Two parallel beams, 230 mm apart, form the backbone of a carton gripper. I want both to be the same part; 120 a year.

Datum: mid-length, underside. Along the beam:

- Top: two posts, M10, at ±50.
- Underside: a slide rail 28 wide, M8 at +59, +139, +219 and +299, ending at +329; the fixed jaw's angle, M10 at −250 and −296, ending at −313.
- Inner side: a cross plate at −80, held by two M8 screws put in from outside, 13.4 and 37.4 up.
- Outer side of one beam only: a valve shelf, M6 at +95, −20 and −200, 36 up.
- Each end: a cover plate with one M6 screw in its middle.

Squeezing a carton bends each beam with up to 430 N m, about a million times a year. The gripper hangs on a robot's wrist, so every kilogram counts.

Weight and a million squeezes a year point to aluminium bar with low stress. I use 6061-T6, 38.1 mm wide and 50.8 mm high, sawn to 660 mm, drilled, tapped and anodised. The width carries the 28 mm rail; the length just covers the rail's end at 329 mm.

The weakest place is at the cross plate, where two 9 mm holes go through the side. There the section modulus is 12,300 mm³, and 430 N m gives 35 MPa. That is modest, but notches raise it, so the first gripper needs a fatigue test.

Left and right become one part because the shelf's three M6 threads go right through: whichever side faces out, they are there.

Threads in aluminium are long where the load is high: 25 mm for the jaw angle's M10 and 22 mm for the posts. The rail's M8 have 13 mm, four in a row. Each end has an M6 thread for its cover.

CAD program (build123d, mm):

```python
"""Beam. Left and right are one piece: the shelf's threads go right through."""

import math
from build123d import *

UP, DOWN, RIGHT, LEFT, FRONT, BACK = (0, 0, 1), (0, 0, -1), (1, 0, 0), (-1, 0, 0), (0, 1, 0), (0, -1, 0)
BOTH = (-1, 1)
MIDDLE = [(0, 0)]
CUT = Mode.SUBTRACT


def polar(radius, angle):
    return radius * math.cos(math.radians(angle)), radius * math.sin(math.radians(angle))


def corners(dx, dy, x=0.0, y=0.0):
    return [(x + i * dx / 2, y + j * dy / 2) for i in BOTH for j in BOTH]


def pair(dx, dy, x=0.0, y=0.0):
    return [(x + i * dx / 2, y + i * dy / 2) for i in BOTH]


def row(count, pitch, first):
    return [(0, first + k * pitch) for k in range(count)]


def shifted(points, x, y):
    return [(u + x, v + y) for u, v in points]


T16 = 15.88
T19 = 19.05
BAR32 = 31.75
BAR38 = 38.1
BAR51 = 50.8
PITCH = {3: 0.5, 4: 0.7, 5: 0.8, 6: 1, 8: 1.25, 10: 1.5, 12: 1.75, 16: 2}
CLEAR = {3: 3.4, 4: 4.5, 5: 5.5, 6: 6.6, 8: 9, 10: 11, 12: 13.5, 16: 17.5, 20: 22}
BEAM_X = 115
BEAM_LENGTH = 660
POST_H = 40
POSTS = corners(2 * BEAM_X, 100)
BEAM_TOP = -T16 - POST_H
BEAM_Z = BEAM_TOP - BAR51
JAW_Y = 195
JAW_STROKE = 160
FIXED_JAW_T = T16
FIXED_ANGLE_Y = JAW_Y + FIXED_JAW_T
FIXED_ANGLE_BOLTS = corners(2 * BEAM_X, 46, 0, 62)
JAW_RAIL = dict(w=28, h=26, length=300, holes=row(4, 80, 30), bolt=8, sink=12, high=45, block=(60, 120.4), under=6, bolts=corners(40, 60))
JAW_RAIL_Y = 29
HOOK_Y = -238
HOOK_STROKE = 50
HOOK_SWING = 85
CLEVIS_H = 22
LEVER = HOOK_STROKE / 2 / math.sin(math.radians(HOOK_SWING / 2))
LEVER_PIN = polar(LEVER, 180 + HOOK_SWING / 2)
PIVOT_Y = HOOK_Y + LEVER_PIN[0]
ROD_OUT = 46
COUPLING_START = 15
COUPLING_H = 80
ROD_SEAT_Y = -PIVOT_Y - CLEVIS_H - BAR32
CYLINDER_Y = ROD_SEAT_Y - COUPLING_H - COUPLING_START - ROD_OUT - JAW_STROKE
CROSS_BOLTS = pair(0, 24)
SHELF_Z = BEAM_Z + 2
SHELF_BOLTS, SHELF_BOLT_Z = (-95, 20, 200), 34


def facing(way, x=0.0, y=0.0, z=0.0):
    """A frame whose z looks that way; on upright faces its y is up."""
    across = {UP: RIGHT, DOWN: RIGHT, BACK: RIGHT, FRONT: LEFT, RIGHT: FRONT, LEFT: BACK}[way]
    return Plane((x, y, z), across, way).location


def block(w, d, z0, z1, at=MIDDLE, face=Location(), mode=Mode.ADD):
    with Locations(*[face * Pos(x, y, (z0 + z1) / 2) for x, y in at]):
        Box(w, d, abs(z1 - z0), mode=mode)


def boss(d, z0, z1, at=MIDDLE, face=Location(), mode=Mode.ADD):
    with Locations(*[face * Pos(x, y, (z0 + z1) / 2) for x, y in at]):
        Cylinder(d / 2, abs(z1 - z0), mode=mode)


def drilled(d, at=MIDDLE, face=Location()):
    with Locations(*[face * Pos(x, y) for x, y in at]):
        Hole(d / 2)


def tapped(size, at, face, depth):
    """Blind threads below a face, with the tap drill three pitches deeper."""
    boss(size, 0, -depth, at, face, CUT)
    boss(round(size - PITCH[size] + 0.01, 1), 0, -depth - 3 * PITCH[size], at, face, CUT)


under = facing(DOWN)
with BuildPart() as p:
    block(BAR38, BEAM_LENGTH, 0, BAR51)
    tapped(10, [(0, y) for x, y in POSTS if x > 0], facing(UP, z=BAR51), 22)
    tapped(8, [(0, -JAW_RAIL_Y - y) for _, y in JAW_RAIL["holes"]], under, 13)
    tapped(10, [(0, FIXED_ANGLE_Y + y) for x, y in FIXED_ANGLE_BOLTS if x > 0], under, 25)
    drilled(CLEAR[8], shifted(CROSS_BOLTS, CYLINDER_Y + T19 / 2, BAR51 / 2), facing(RIGHT))
    drilled(6, [(-y, SHELF_Z + SHELF_BOLT_Z - BEAM_Z) for y in SHELF_BOLTS], facing(RIGHT))
    tapped(6, MIDDLE, facing(FRONT, 0, BEAM_LENGTH / 2, BAR51 / 2), 14)
    tapped(6, MIDDLE, facing(BACK, 0, -BEAM_LENGTH / 2, BAR51 / 2), 14)

result = p.part
```
